Six identical posts join the lower and upper tubes of a robot's welded body frame. Heights are from the lower tube's top face. The upper tube's underside is at 392 mm. Both are mild steel, 25 mm wide. A 25 mm cross member meets the post's outboard face, centred at 132.5 mm. A 3 mm panel lies on the same face, held by M4 screws at 177 and 357 mm; only its outside is open to a tool.

The front two posts also carry a spring lug at 115 to 123 mm. With shock it brings 2,000 N upward, 35 mm ahead of the post's centre and 22 mm outboard. The frame is coated after welding. 144 a year.

A post that meets 25 mm tubes flush is best made from the same tube: S235, 25 x 25 x 2 mm, sawn square to 392 mm and welded at both ends.

The spring lug decides the wall. Its load gives 2,000 x 35 = 70 N m fore and aft and 44 N m sideways. The section modulus is 1.27 cm³, so the worst corner sees about 90 MPa in bending, even if one end took all of it. The lightly loaded posts use the same piece, so there is one length to saw and one drilling jig.

The panel's screws need threads in a 2 mm wall that can't be reached from behind. Two 6 mm holes in the outboard face, at 177 and 357 mm, take M4 blind rivet nuts, set after coating. They are countersunk to 7 mm so that the nuts' heads lie flush and the panel sits flat.

CAD program (CadQuery, mm):

```python
"""Upright, drawn about its middle, with x outboard: z = 0 lies 196 above the lower tube's top face.
KEEL_Z, BEAM_Z and BAY_SCREW_Z are heights above the ground, from which that face lies at 143."""

import cadquery as cq

TUBE, TUBE_WALL = 25, 2  # frame tube
KEEL_Z = 130.5
BEAM_Z = 547.5
BAY_SCREW_Z = (320, 500)
RIVET_NUT = {4: (6, 7, 8.7, 4.5), 6: (9, 10, 11.2, 6.5), 8: (11, 12, 13.5, 8)}  # hole, countersunk head, length as set, thread


def square_tube(length, size=TUBE, wall=TUBE_WALL):
    """Square tube along z, centred."""
    bore = cq.Workplane("XY").box(size - 2 * wall, size - 2 * wall, length)
    return cq.Workplane("XY").box(size, size, length).edges("|Z").fillet(wall).cut(bore)


UPRIGHT_L = BEAM_Z - KEEL_Z - TUBE
UPRIGHT_MID = (BEAM_Z + KEEL_Z) / 2

tube = square_tube(UPRIGHT_L)

result = (
    tube.copyWorkplane(cq.Workplane("YZ", origin=(TUBE / 2, 0, 0)))
    .pushPoints([(0, z - UPRIGHT_MID) for z in BAY_SCREW_Z])
    .cskHole(RIVET_NUT[4][0], RIVET_NUT[4][1], 90, depth=TUBE_WALL + 0.5)
)
```
